Please design the top skin of the lid on a mower's electrics box. Measure x rearward from the outside of the box's front wall, y from the centreline and z up from the walls' top edges. The box is 238 mm long and its sides lie at y ±313. The lid's front panel has its outer face at x -4, and its side plates have theirs at y ±317; all are welded to your piece.

The hinge axis is at x 249, z -12, and the lid opens 95 degrees. The lid's 14.3 mm knuckles are welded to the outside of your piece. The box's own knuckles, 22.2 mm across, occupy y 200 to 220 on both sides. A terminal block hangs inside and needs 60 mm above the walls. An antenna on a 68 mm magnet base stands on top. Rain must not get in, and a hot silencer ahead limits you to x -15. We need 300 a year.

Rain and the magnet settle most of this. The skin is 1.9 mm mild steel, which holds the magnet, laser-cut and folded, then powder-coated with the welded lid.

Three parallel bends make the whole profile. A flat strip about 125 mm long at the front, 66 mm above the walls, takes the antenna's base and leaves 64 mm inside for the terminal block. Behind it the sheet falls at 13 degrees so that water runs off to the rear.

The rear skirt's outer face lies at x 242, where the 14.3 mm knuckles touch it for welding, and it reaches 16 mm below the walls' top edges. At the front a 16 mm lip laps over the front panel, so that joint faces down. The lip's face is at x -6, well clear of the silencer's limit.

Two notches in the skirt, 21.5 mm wide and 14 mm high, clear the box's knuckles. The skin is 634 mm wide and covers the side plates' edges.

The part in CadQuery (millimetres):

```python
"""Lid top."""

import math
import cadquery as cq

T2 = 1.9
T5 = 4.76
BEND_R = 2.5
SIDE_Y = 318
INSIDE_Y = SIDE_Y - T5
BOX_X = (573, 811)
BOX_SIDE_Z = 369
LID_Z = 578
LID_CREST = 692
LID_SLOPE = 13
LID_SEAM = 496
LID_LIP = 16
BOX_KNUCKLE = (22.225, 6, 20)
LID_KNUCKLE = (14.287, 8.4, 24.4)
LID_HINGE_Y = 200
LID_HINGE = (BOX_X[1] + BOX_KNUCKLE[0] / 2, LID_SEAM + 4)
LID_GAP = (BOX_KNUCKLE[0] - LID_KNUCKLE[0]) / 2 - T2
LID_IN, LID_Y = (BOX_X[0] - LID_GAP, BOX_X[1] + LID_GAP), INSIDE_Y + LID_GAP
LID_FRONT, LID_REAR = LID_IN[0] - T2, LID_IN[1] + T2
LID_REAR_Z = LID_Z - (LID_REAR - LID_CREST) * math.tan(math.radians(LID_SLOPE))


def round_bends(body, corners, r):
    """Rounds the edges along z that pass through the corners."""
    return (
        body.edges("|Z")
        .filter(lambda e: any(math.hypot(e.Center().x - x, e.Center().y - y) < 0.01 for x, y in corners))
        .fillet(r)
    )


def make_lid_top():
    """Its front lip lies over the lid's front.

    Drawn in side view: x runs rearward, y up and z across from the centreline.
    The outside of the box's front wall is at x = 573, the walls' top edges at y = 512.
    """
    lip = LID_FRONT - T2
    slope = math.radians(LID_SLOPE)
    outside = [(LID_REAR, LID_REAR_Z), (LID_CREST, LID_Z), (lip, LID_Z)]
    inside = [
        (LID_FRONT, LID_Z - T2),
        (LID_CREST - T2 * math.tan(slope / 2), LID_Z - T2),
        (LID_IN[1], LID_REAR_Z + T2 * math.tan(slope) - T2 / math.cos(slope)),
    ]
    lid = (
        cq.Workplane("XY")
        .polyline([
            (LID_REAR, LID_SEAM),
            *outside,
            (lip, LID_Z - LID_LIP),
            (LID_FRONT, LID_Z - LID_LIP),
            *inside,
            (LID_IN[1], LID_SEAM),
        ])
        .close()
        .extrude(LID_Y + T2, both=True)
    )
    lid = round_bends(lid, inside, BEND_R)
    lid = round_bends(lid, outside, BEND_R + T2)

    # notches for the box's knuckles
    notch = cq.Workplane("XY", origin=(BOX_X[1], BOX_SIDE_Z, LID_HINGE_Y - 0.5)).box(
        LID_REAR + 1 - BOX_X[1], LID_HINGE[1] + 10 - BOX_SIDE_Z, BOX_KNUCKLE[2] + 1.5, centered=False
    )
    return lid.cut(notch).cut(notch.mirror("XY"))


result = make_lid_top()
```
